- Connects a steel switch box to the painted housing of a busway as the box is hung on it, in addition to a separate earth contact. Nobody scrapes the paint by hand.
- Datum: the box's back, top edge and outer side face, on the hinge side. Sizes in mm.
- It shares its place with a hanging hook: a plate on the box's side, from the back edge to 21 forward and from 7.5 to 59 below the top. The hook and the box have 5.1 holes 12.5 forward, 15 and 51.5 down.
- The hook's arm runs rearward down to 24 below the top, where it sits on the busway's rail.
- Below that edge, the rail's painted face comes to 5 behind the box's back.
- Indoors, 40 °C. One per box, 3,000 boxes a year.

Paint has to be cut through each time the box is hung, by something that still presses afterwards. A toothed tongue of 0.6 mm hard spring strip can do both, if it is long and bends only a little. The strip is laser-cut and formed over a mandrel, which suits 3,000 a year.

- **Tongue.** It passes round the box's rear edge, runs 20 mm inward, 2.5 mm clear of the box's back, and turns back toward the busway. Its end stands 7 mm behind the box, 2 mm past the rail's face, so hanging the box bends it aside by that much as it drags the teeth over the paint, and 0.5 mm is left between it and the box. Bending it by 2 mm stresses it to at most 3 × 206,000 × 0.6 × 2 / (2 × 20²) = 930 MPa, where hard spring strip bears about 1,500, and it presses with some 20 to 40 N. A tongue that runs only 10 mm inward takes a lasting set within about 2 mm. If it also ended 11 mm behind the box and ran 1.2 mm clear of its back, the rail would have to push it 6 mm where it can give 1.2: the first hanging would fold it over, and later ones might not cut the paint.
- **Teeth.** Five, at 3 mm pitch, each only 0.4 mm wide at the tip, so that a light spring still presses hard on a small spot. Whether they cut every paint must be tested.
- **Position.** The tongue starts 2 mm below the hook's arm and can bend without rubbing on it.
- **Fixing.** Its flat lies under the hook and shares the hook's two rivets. The teeth and the face toward the box stay free of paint.

CAD program (OpenSCAD, mm):

```openscad
// Bonding spring. The busway's rail bends it aside, and its teeth bite through the paint.
// Origin: on the box's back and outer side face, 7.5 below its top edge. X points forward, Y into the box, Z up.
// HOOK_TOP and the heights in HOOK_RIVETS count from a level 477 below that edge.

$fn = 96;
eps = 0.01;

HOOK_TOP = 469.5;
HOOK_ARM = 16.5;
HOOK_H = 51.5;
HOOK_W = 21;
RIVET_D = 5;
HOOK_RIVETS = [[12.5, 462], [12.5, 425.5]];
BOND_T = 0.6;
BOND_TEETH = 5;
TOOTH_PITCH = 3;

mid = BOND_T / 2;
low = -HOOK_ARM - 2;
inward = 20;
run = -2.5 - mid;  // the tongue's way inward, 2.5 clear of the box's back so that it can bend
tip = -7;  // 2 past the rail's face
corner_r = 6;
bend_r = 4 * BOND_T + mid;  // to the middle of the sheet

function arc(centre, r, from, to, steps = $fn / 4) =
    [for (i = [0:steps]) let (a = from + (to - from) * i / steps)
        centre + r * [cos(a), sin(a)]];

// Line along the bent sheet, at a distance from its middle line.
function sheet_line(side) = concat(
    [[4, -mid - side]],
    arc([run + bend_r, -mid + bend_r], bend_r + side, 270, 180),
    arc([run - bend_r, inward - bend_r], bend_r - side, 0, 90),
    [[tip, inward - side]]
);

function reversed(points) = [for (i = [len(points) - 1:-1:0]) points[i]];

// Section of bent sheet.
module strip() {
    polygon(concat(sheet_line(mid), reversed(sheet_line(-mid))));
}

module hook_plate() {
    difference() {
        hull() {
            translate([-1 + corner_r, -HOOK_H + corner_r]) circle(r = corner_r);
            translate([-1, -1]) square([HOOK_W + 1, 1]);
            translate([HOOK_W - 1, -HOOK_H]) square([1, HOOK_H]);
        }
        for (p = HOOK_RIVETS)
            translate([p[0], p[1] - HOOK_TOP]) circle(r = RIVET_D / 2 + 0.05);
    }
}

module spring() {
    rotate([90, 0, 0])
        linear_extrude(BOND_T)
            difference() {
                hook_plate();
                translate([-1 - eps, -HOOK_H - eps])
                    square([4 + eps, HOOK_H + 2 * eps]);
            }

    difference() {
        translate([0, 0, low - BOND_TEETH * TOOTH_PITCH])
            linear_extrude(BOND_TEETH * TOOTH_PITCH)
                strip();
        for (i = [0:BOND_TEETH])
            translate([tip, 0, low - TOOTH_PITCH * i])
                rotate([-90, 0, 0])
                    cylinder(r = TOOTH_PITCH / 2 - 0.2, h = 2 * inward, $fn = 4);
    }
}

spring();
```
